- The part ties two packs of friction leaves to the moving back carrier of a reclining chair.
- Carrier: a steel channel 66 mm wide outside with 3 mm walls. Both walls have reamed 10.00 mm holes in line.
- Leaves: eight outside each wall, 1.2 mm thick with 0.8 mm gaps, with 10.1 mm holes. They turn a little on the part as the back leans. Each pack ends 49.8 mm from the channel's middle plane, counting a gap at the wall and another outside the last leaf, which itself ends at 49.0 mm.
- Load: when the lock slips, each pack pulls 3.84 kN across the part, both the same way.
- It goes in from one side, and must not work out.
- Free length beyond each pack: 15 mm.
- Yearly need: 30,000.

Each pack pulls outside its wall, so the pin bends. The pack's middle is 41.4 mm from the centre plane and the wall's middle 31.5, a lever of 9.9 mm. That gives 3,840 x 9.9 / 97.3 mm³ = 391 MPa, too much for mild steel. I use bolt steel 23MnB4, hardened.

The shank is ground to 9.97 mm: a close fit in the reamed holes, and free in the leaves. The grip is 99.6 mm, from the outside of one pack to the outside of the other. With the last gap counted in, the leaves have 0.8 mm to spare at each end, so the head and the clip don't pinch them.

A 15 mm head, 3 mm thick, holds one end. A groove 9 mm in diameter and 1.15 wide takes a standard E-clip at the other, so the pin goes in from one side and needs no thread. The groove lies beyond the leaves, where nothing bends it.

Cold heading and groove rolling suit the volume and waste little steel. Zinc plating protects the pin.

CAD program (CadQuery, mm):

```python
"""Anchor pin, along Z. Z = 0 is the underside of its head, 49.8 mm from the channel's middle plane."""

import cadquery as cq

HOUSING_W = 66
PIN_D = 10
PIVOT_D = 9.97
LEAVES = 8
LEAF_T = 1.2
WASHER_T = 0.8
PACK_X = HOUSING_W / 2 + LEAVES * LEAF_T + (LEAVES + 1) * WASHER_T

ANCHOR_GRIP = 2 * PACK_X
CLIP_GROOVE = (9, 1.15)


def pin_profile(shank, grip, grooved=True):
    """A headed pin that points down, with a groove for its E-clip."""
    r, head, end, (d, width) = shank / 2, 0.75 * PIN_D, -grip - 4.5, CLIP_GROOVE
    neck = [(r, -grip - width), (d / 2, -grip - width), (d / 2, -grip), (r, -grip)] if grooved else []
    return [(0, end), (r - 0.6, end), (r, end + 1), *neck, (r, 0), (head, 0), (head, 2.4), (head - 0.6, 3), (0, 3)]


profile = pin_profile(PIVOT_D, ANCHOR_GRIP)

result = cq.Workplane("XZ").polyline(profile).close().revolve(360, (0, 0, 0), (0, 1, 0))
```
